Two levers in a circuit breaker's mechanism, the rocker and the trip latch, each turn on a long pin between the same two frame plates. One pin design is wanted for both. Distances are from the outer face of the near plate.
- Plates: 5 mm thick, 16 mm holes, outer faces 122 mm apart. Welding can shift the far plate by up to 1.5 mm.
- The pin is to be located endways by the near plate alone, and goes in from that side with hand tools.
- Rocker: a tube with 16 mm bushes, from 7.6 to 116.5 mm.
- Trip latch, the worse load: 1,050 N at 68.5 mm and again at 87.5 mm.
- Both levers rock through less than 40 degrees, 10,000 times.
- 3,000 a year.

A welded frame won't hold 122 mm exactly, so a pin gripped at both ends could bind or pull the plates together. This one is held at the near plate only. Its head, 21 mm across, lies outside the plate and a clip lies inside, with 0.3 mm of play.

- The clip's groove starts at 5.3 mm. The clip is 1.3 mm thick, so it ends 1 mm short of the rocker's tube.
- The shank runs on to 123.5 mm, which is 1.5 mm past the far plate. If that plate stands 1.5 mm further out, the pin still fills its hole.
- The shank is 15.95 mm in diameter and slides in by hand. The near plate carries 745 N of the latch's load, and 745 N x 66 mm = 49 N m bends the pin with 123 MPa. It is turned from 42CrMo4, which has ample margin at that stress.
- The groove cuts the pin to 12 mm, but so close to the plate that the bending there is only about 15 MPa.

CAD program (build123d, mm):

```python
"""Rocker pin. Head and clip hold it to the near plate; its tip floats in the far plate."""

from math import acos, sin, tan
from build123d import *

O = (0, 0)
RUNNING = 0.05
END_PLAY = 0.3
RELIEF_R = 0.5
FRAME_PLAY = 1.5  # each shaft and pin is located on one wall of the welded frame, and has this much room to float in the others
CLIPS = {5: (4, 9, 0.7), 6: (5, 11, 0.7), 8: (6, 12, 0.7), 10: (8, 16, 1), 12: (9, 18.5, 1.1), 16: (12, 23, 1.3)}  # DIN 6799, by shaft: groove, outside, thickness
PLATE_T = 5
PLATE_C = -55
PLATE_D = 62
PIVOT_D = 16
BAY = PLATE_D - PLATE_C - PLATE_T
BAY_PIN_L = BAY + 2 * PLATE_T + FRAME_PLAY
CUT = Mode.SUBTRACT


def outline(points):
    """A face through corners (u, v) or rounded corners (u, v, radius)."""
    corners, stops = [Vector(p[0], p[1]) for p in points], []
    for k, corner in enumerate(corners):
        radius = points[k][2] if len(points[k]) > 2 else 0
        back, on = (corners[k - 1] - corner).normalized(), (corners[(k + 1) % len(corners)] - corner).normalized()
        if radius:
            half = acos(back.dot(on)) / 2
            stops.append([corner + back * (radius / tan(half)), corner + (back + on).normalized() * (radius / sin(half) - radius), corner + on * (radius / tan(half))])
        else:
            stops.append([corner])
    edges = []
    for stop, following in zip(stops, stops[1:] + stops[:1]):
        if len(stop) == 3:
            edges.append(Edge.make_three_point_arc(*stop))
        if (following[0] - stop[-1]).length > 1e-6:
            edges.append(Edge.make_line(stop[-1], following[0]))
    face = Face(Wire(edges))
    return face if face.normal_at().Z > 0 else -face


def spin(profile, place=Location(), mode=Mode.ADD):
    """Revolves a half section (r, z) about the z axis of a place."""
    section = profile if isinstance(profile, Face) else outline(profile)
    revolve(place * (Plane.XZ * section), Axis.Z.located(place), mode=mode)


def groove(inner, outer, z, width, at=O):
    spin([(inner / 2, z), (outer / 2, z), (outer / 2, z + width), (inner / 2, z + width)], Pos(*at), CUT)


def clip_groove(d, z, at=O):
    """The groove for a DIN 6799 clip that lies from z upward."""
    groove(CLIPS[d][0], d + 1, z, CLIPS[d][2] + RUNNING, at)


def grinding_relief(d, shoulder, way=1):
    with Locations((0, 0, shoulder + way * RELIEF_R)):
        Torus(d / 2, RELIEF_R, mode=CUT)


def shaft(d, z0, z1, edge=0.5):
    spin([(0, z0), (d / 2 - edge, z0), (d / 2, z0 + edge), (d / 2, z1 - edge), (d / 2 - edge, z1), (0, z1)])


d = PIVOT_D
grip = PLATE_T
play = RUNNING
length = BAY_PIN_L

tip, rim, head_t = 3.5, 2.5, 2.5
with BuildPart() as part:
    shaft(d - play, -1, length or grip + tip)
    shaft(d + 2 * rim, -head_t, 0, 0.3)
    grinding_relief(d - play, 0)
    clip_groove(d, grip + END_PLAY)

result = part.part
```
